- Closes the rear cannula of a blood collection set whenever no sample tube is on it; up to six tubes per draw, no drip.
- Datum: a 3.5 mm shoulder that the open end seats on.
- From it rises a barb 2 mm long, 2.2 across with a 2.5 crest, then a steel cannula 0.8 across, with its point at 17.4.
- A tube's stopper pushes the closed end on to the point and on for 13 mm in all, then goes away again.
- With the tube seated there is a room 10 mm across up to 5 mm from the datum, then the stopper's recess, 7 narrowing to 6 across and 2 deep.
- The part must pass a 5 mm hole when the holder is fitted.
- Its push must stay below the stopper's friction, about 3.4 N, or the tube creeps off.
- Blood, ethylene oxide, 0 to 55 °C. 5 million a year.

The wall has to be both seal and return spring. Silicone, pressed and cured on a pin, can be moulded at 0.5 mm, and I estimate that such a wall folds at about 1.6 N. That is enough to close again, and less than half the stopper's friction.

The sleeve is 20 mm long with a domed tip 0.8 mm thick. The inner end stands at 19.2, so the point rests 1.8 mm clear of it in storage. The bore runs from 1.85 to 1.5 mm: clear of the cannula, but stretched on the barb. Its mouth flares to 2.4 mm to lead it over point and barb.

A thicker foot, 3.5 mm across, seats on the shoulder and passes the 5 mm hole. The outside tapers to 2.5 mm at the tip, so it enters the stopper's recess.

Silicone tears more easily than natural-type rubbers, so sealing after six punctures has to be tested.

CAD program (OpenSCAD, mm):

```openscad
// Sleeve. The valve: it seals on the barb, is pierced and pushed back by a tube's stopper, and closes again behind it.
// It lies along X, its closed end toward +X. The shoulder that it seats on, the brief's datum, is at x = THREAD_L (5.6), not at 0.

$fn = 96;
eps = 0.01;

LEAD_IN = 0.3;
THREAD_L = 5.6;
SLEEVE_L = 20;
SLEEVE_D = [2.85, 2.5];
FOOT_D = 3.5;
FOOT_L = 1.3;
SLEEVE_WALL = 0.5;
SLEEVE_TIP_T = 0.8;
SLEEVE_MOUTH_D = 2.4;
SLEEVE_END = THREAD_L + SLEEVE_L;


// Revolves a row of [x, diameter] points about X.
module turned(profile) {
    rotate([0, 90, 0])
        rotate_extrude()
            polygon([
                [0, profile[0][0]],
                for (p = profile) [p[1] / 2, p[0]],
                [0, profile[len(profile) - 1][0]]
            ]);
}

// A slender cone with a domed end: the sleeve's skin, or its bore behind a wall and a tip of that thickness.
module sleeve_form(wall, tip) {
    root = SLEEVE_D[0] / 2 - wall;
    r = SLEEVE_D[1] / 2 - wall;
    dome = SLEEVE_END - tip - r;
    rotate([0, 90, 0])
        rotate_extrude()
            polygon([
                [0, THREAD_L],
                [root, THREAD_L],
                for (a = [0 : 3.75 : 90]) [r * cos(a), dome + r * sin(a)]
            ]);
}

// The sleeve's bore, with a flared mouth that leads it over point and barb.
module sleeve_room() {
    sleeve_form(SLEEVE_WALL, SLEEVE_TIP_T);
    turned([
        [THREAD_L - eps, SLEEVE_MOUTH_D],
        [THREAD_L, SLEEVE_MOUTH_D],
        [THREAD_L + 2 * LEAD_IN, SLEEVE_D[1] - 2 * SLEEVE_WALL]
    ]);
}

module sleeve() {
    difference() {
        union() {
            sleeve_form(0, 0);
            turned([
                [THREAD_L, FOOT_D],
                [THREAD_L + FOOT_L, FOOT_D - 0.2],
                [THREAD_L + 2 * FOOT_L, SLEEVE_D[1]]
            ]);
        }
        sleeve_room();
    }
}

sleeve();
```
